This part drives a suction pool cleaner: it must interrupt the water about four times a second, with no power but the flow of 6 m³/h at up to 13 kPa. Suction also acts on its outside. Stations run along the flow from the face of the plate that holds its inlet.

- Inlet: a 56 mm recess ends in a step at 3 mm, and a 48 mm bore follows. Seal there.
- The plate's nozzle, 28 mm outside, stands 6 mm into the part. A notch in the plate, 11 mm wide, starts 18.5 mm off the axis.
- Outlet: a 29 mm pipe starts at 122 mm. It has a 31 mm bead 5 to 6 mm from its end.
- A stiff ring, 34.3 mm in bore and 7 mm wide, clamps the joint from 130 mm.
- The owner draws the part out by hand, with the pipe.
- Chlorinated water; 30,000 a year.

With only the flow to work it, the valve has to close by its own suction. I make it a silicone tube of 60 Shore A, compression moulded, with a 28 mm bore that flattens to 34 x 14 mm halfway. The water there runs at 4.5 m/s instead of 2.7, so the pressure drops by about 6 kPa and the 2.6 mm lips pull together. Suction outside and the rubber's spring part them. The wall is an estimate to be tuned in water, and the folds' life is to be tested.

The mould parts across the lips' flats, so no flash runs along the folds.

A 55 mm flange, 3 mm thick, meets the step. Two thin ribs, 49 mm across, seal in the 48 mm bore. The outlet's socket is 27.8 mm, so it grips the pipe, with a groove inside for the bead and one outside for the ring. A 22 mm tab with a bulb hangs through the plate's notch for the owner's fingers.

The part in FreeCAD (millimetres):

```python
"""Diaphragm. The engine of the cleaner. Its tab draws it out through the mouth, with the outlet's pipe and the ring that clamps it"""

import FreeCAD as App
import Part
from FreeCAD import Vector

CHAMFER = 0.5
MOUTH_R = 28
SEAT_AT = 36
SEAL_R = 24
SEAL_L = 12
DIAPHRAGM_L, DIAPHRAGM_BORE_R, DIAPHRAGM_WALL, DIAPHRAGM_FLANGE_T = 140, 14, 2.6, 3
PLUG_R, SEAL_RIB_T, SEAL_SQUEEZE = 18, 1.4, 0.5  # the thin ribs fold over as lips
SQUEEZE = 0.6
TAB_Y, TAB_W, TAB_T, TAB_L, TAB_BULB_R = 21.5, 9, 3, 22, 2.5  # the pull tab on the flange
LIP_FROM, LIP_TO = 18, 116
THROAT = [(0, 0), (0.8, -2), (2.3, -5.5), (3, -7), (2.3, -5.5), (0.8, -2), (0, 0)]  # how the bore widens and flattens, at even steps
SOCKET_L, SOCKET_R, RING_GROOVE = 18, 18, 0.7
RETAINER_W = 7
RETAINER_FROM_END = 3
INNER_R = 14.5
BEAD_H, BEAD_FROM, BEAD_L = 1, 2, 4
DIAPHRAGM_AT = SEAT_AT - DIAPHRAGM_FLANGE_T
RETAINER_AT = DIAPHRAGM_AT + DIAPHRAGM_L - RETAINER_FROM_END - RETAINER_W


def revolved(*corners):
    """A section of (radius, height) corners, revolved about z."""
    points = [Vector(r, 0, z) for r, z in corners]
    section = Part.Face(Part.makePolygon(points + points[:1]))
    return section.revolve(Vector(0, 0, 0), Vector(0, 0, 1), 360)


def throat(wall):
    """The diaphragm's middle: the round bore flattens into two lips, which the flow draws together."""
    sections = []
    for k, (wider, flatter) in enumerate(THROAT):
        centre = Vector(0, 0, LIP_FROM + k * (LIP_TO - LIP_FROM) / (len(THROAT) - 1))
        ellipse = Part.Ellipse(centre, DIAPHRAGM_BORE_R + wider + wall, DIAPHRAGM_BORE_R + flatter + wall)
        sections.append(Part.Wire(ellipse.toShape()))
    return Part.makeLoft(sections, True, False, False, 8)


bore, outside, flange, end = DIAPHRAGM_BORE_R, DIAPHRAGM_BORE_R + DIAPHRAGM_WALL, DIAPHRAGM_FLANGE_T, DIAPHRAGM_L
socket, ring, grip = end - SOCKET_L, RETAINER_AT - DIAPHRAGM_AT, INNER_R - SQUEEZE

rubber = revolved((bore, 0), (MOUTH_R - 0.5, 0), (MOUTH_R - 0.5, flange), (PLUG_R, flange), (PLUG_R, flange + SEAL_L),
                  (outside, LIP_FROM), (bore, LIP_FROM))
for z in (flange + 3, flange + 8):  # sealing ribs
    rubber = rubber.fuse(revolved((PLUG_R, z), (SEAL_R + SEAL_SQUEEZE, z), (SEAL_R + SEAL_SQUEEZE, z + SEAL_RIB_T / 2),
                                  (SEAL_R - 2, z + SEAL_RIB_T), (PLUG_R, z + SEAL_RIB_T)))

# pull tab
tab = Part.makeBox(TAB_W, TAB_T, TAB_L - TAB_BULB_R, Vector(-TAB_W / 2, -TAB_Y - TAB_T / 2, TAB_BULB_R - TAB_L))
bulb = Part.makeCylinder(TAB_BULB_R, TAB_W, Vector(-TAB_W / 2, -TAB_Y, TAB_BULB_R - TAB_L), Vector(1, 0, 0))
rubber = rubber.fuse(tab.fuse(bulb)).removeSplitter()

rubber = rubber.fuse(throat(DIAPHRAGM_WALL).cut(throat(0)))
rubber = rubber.fuse(revolved(
    (bore, LIP_TO), (outside, LIP_TO), (SOCKET_R, socket), (SOCKET_R, ring), (SOCKET_R - RING_GROOVE, ring),
    (SOCKET_R - RING_GROOVE, ring + RETAINER_W), (SOCKET_R, ring + RETAINER_W), (SOCKET_R - RING_GROOVE - 0.3, end),
    (INNER_R + CHAMFER, end), (grip, end - 1), (grip, socket + BEAD_FROM + BEAD_L),
    (INNER_R + BEAD_H, socket + BEAD_FROM + BEAD_L), (INNER_R + BEAD_H, socket + BEAD_FROM + BEAD_L - 1),
    (grip, socket + BEAD_FROM), (grip, socket), (grip - 0.7, socket)))

result = rubber.removeSplitter()
Part.show(result)
```
